- Holds the two snaps of a 9 V block inside a small robot, leads their current to the roof board and braces the side walls.
- Datum: midway between the snaps; x across, y up.
- Snaps: 12.7 mm apart on y = 0, each with a 3.0 mm eyelet through the board.
- Roof board: underside at y = 9.9, with a slot for a tab at x = 0.
- Side walls: inner faces at x = ±18.0 on y = 0, spreading 0.56 mm for each mm down. Each has a tab slot centred near y = 0.2.
- All three slots are 5.5 x 1.4 mm in 1 mm board.
- Floor: y = -10.5; keep 2 mm clear.
- Load: in a head-on bump the 45 g battery pushes square on the board with about 110 N, shared by the snaps.
- Soldered by hand; 10,000 a year.

Current and bracing meet in this piece, so it is a 1.0 mm FR4 board, soldered where it touches its neighbours.

- It is a trapezium that fills the space between the walls, 25 mm wide at the top and 44 mm at the bottom. The lower edge stops at y = -7.5, which leaves 2.9 mm to the floor.
- Three tabs, 5 mm wide, enter the slots and locate it before soldering. The shoulders beside them set the depth. Round reliefs at the tabs' roots remove the router's corner radius, so the shoulders seat.
- The snaps' eyelets pass through 3.2 mm holes.
- The bump is the board's hardest load. With 55 N on each snap, 11.65 mm from the wall, the moment is 640 Nmm. At the holes 14.2 mm of width is left: 640 / (14.2 x 1² / 6) = 270 MPa. That is high for FR4. The top tab helps and isn't counted, but a bump test must confirm it.

The part in OpenSCAD (millimetres):

```openscad
/*
Battery board. The origin lies 11 mm above the brief's datum, so the snaps are
at y = -11; y is up and z points to the robot's nose.
*/

$fn = 96;

LEFT = 1; // the robot's own sides; in the roof board's axes its nose points to -y
RIGHT = -1;
BOARD = 1.0;
TAPER = 12.5; // of each of the roof board's long edges
LEAN = 30; // of the side boards, out from square
LEDGE = 0.3; // so much of a side board's edge lies under the top board
TAB = 5;
ROUTER = 1.0;
REAR_Y = 50;
REAR_HALF = 23;
TOP_SLOT_Y = 4.5;
SIDE_SLOT_DOWN = 11;
SNAP_PITCH = 12.7;
EYELET_HOLE = 3.2;
// the snaps and the battery board's lower edge, below the top board's face; the battery is 3 off the floor
SNAP_DOWN = 11;
BRACE_DOWN = 18.5;
eps = 0.01;

// The left side board's own axes. It is under the top board's face: the top board rests on its edge.
SIDE_X = [sin(TAPER), cos(TAPER), 0];
SIDE_Y = [-sin(LEAN) * cos(TAPER), sin(LEAN) * sin(TAPER), cos(LEAN)];
SIDE_Z = cross(SIDE_X, SIDE_Y);

// A place on the left side board.
function on_side(along, down, z = BOARD / 2) =
    [REAR_HALF, REAR_Y, -BOARD] - along * SIDE_X - down * SIDE_Y + (z - LEDGE) * SIDE_Z;

BRACE_TILT = atan(tan(LEAN) * sin(TAPER));
BRACE_Y = [0, sin(BRACE_TILT), cos(BRACE_TILT)];
BRACE_Z = [0, -cos(BRACE_TILT), sin(BRACE_TILT)];
BRACE = [0, TOP_SLOT_Y, -BOARD / 2] + BOARD / 2 * (BRACE_Y - BRACE_Z);
SLOT_ALONG = ((BRACE + BOARD / 2 * BRACE_Z - on_side(0, 0)) * BRACE_Z) / (-SIDE_X * BRACE_Z);
BRACE_TOP = BOARD + BOARD / 2 * tan(BRACE_TILT);
BRACE_FLARE = asin(-SIDE_Y.x);
SEAT_OFFSET = on_side(SLOT_ALONG, SIDE_SLOT_DOWN, 0) - BRACE;
SEAT = [SEAT_OFFSET.x, SEAT_OFFSET * BRACE_Y, SEAT_OFFSET * BRACE_Z];
SKEW = acos(-SIDE_X * BRACE_Z);
SEAT_BACK = (BOARD - SEAT.z) * tan(SKEW);

// The middle of a side tab's root; y points out to the side board.
module brace_edge(hand)
    translate([hand * SEAT.x, SEAT.y])
        rotate(-hand * (90 - BRACE_FLARE))
            translate([0, -SEAT_BACK])
                children();

// Where a cross board meets the left side board, so far below the top slot.
function shoulder(down) =
    let (seat = [SEAT.x, SEAT.y] - SEAT_BACK * [cos(BRACE_FLARE), sin(BRACE_FLARE)])
    [seat.x + (down + seat.y) * tan(BRACE_FLARE), -down];

function mirrored(corners) =
    concat(corners, [for (i = [len(corners) - 1 : -1 : 0]) [-corners[i].x, corners[i].y]]);

// all but its three tabs
module board()
    offset(r = ROUTER)
        offset(delta = -ROUTER)
            polygon(mirrored([shoulder(BRACE_DOWN), shoulder(BRACE_TOP)]));

module at_tabs() {
    translate([0, -BRACE_TOP]) children();
    for (hand = [LEFT, RIGHT])
        brace_edge(hand) children();
}

// a router's relief at each side of a tab's root
module reliefs()
    for (x = [-1, 1])
        translate([x * (TAB + ROUTER) / 2, 0])
            circle(d = ROUTER);

module tab()
    translate([-TAB / 2, -eps])
        square([TAB, BOARD + eps]);

module eyelets()
    for (x = [-1, 1])
        translate([x * SNAP_PITCH / 2, -SNAP_DOWN])
            circle(d = EYELET_HOLE);

linear_extrude(BOARD) {
    difference() {
        board();
        at_tabs() reliefs();
        eyelets();
    }
    at_tabs() tab();
}
```
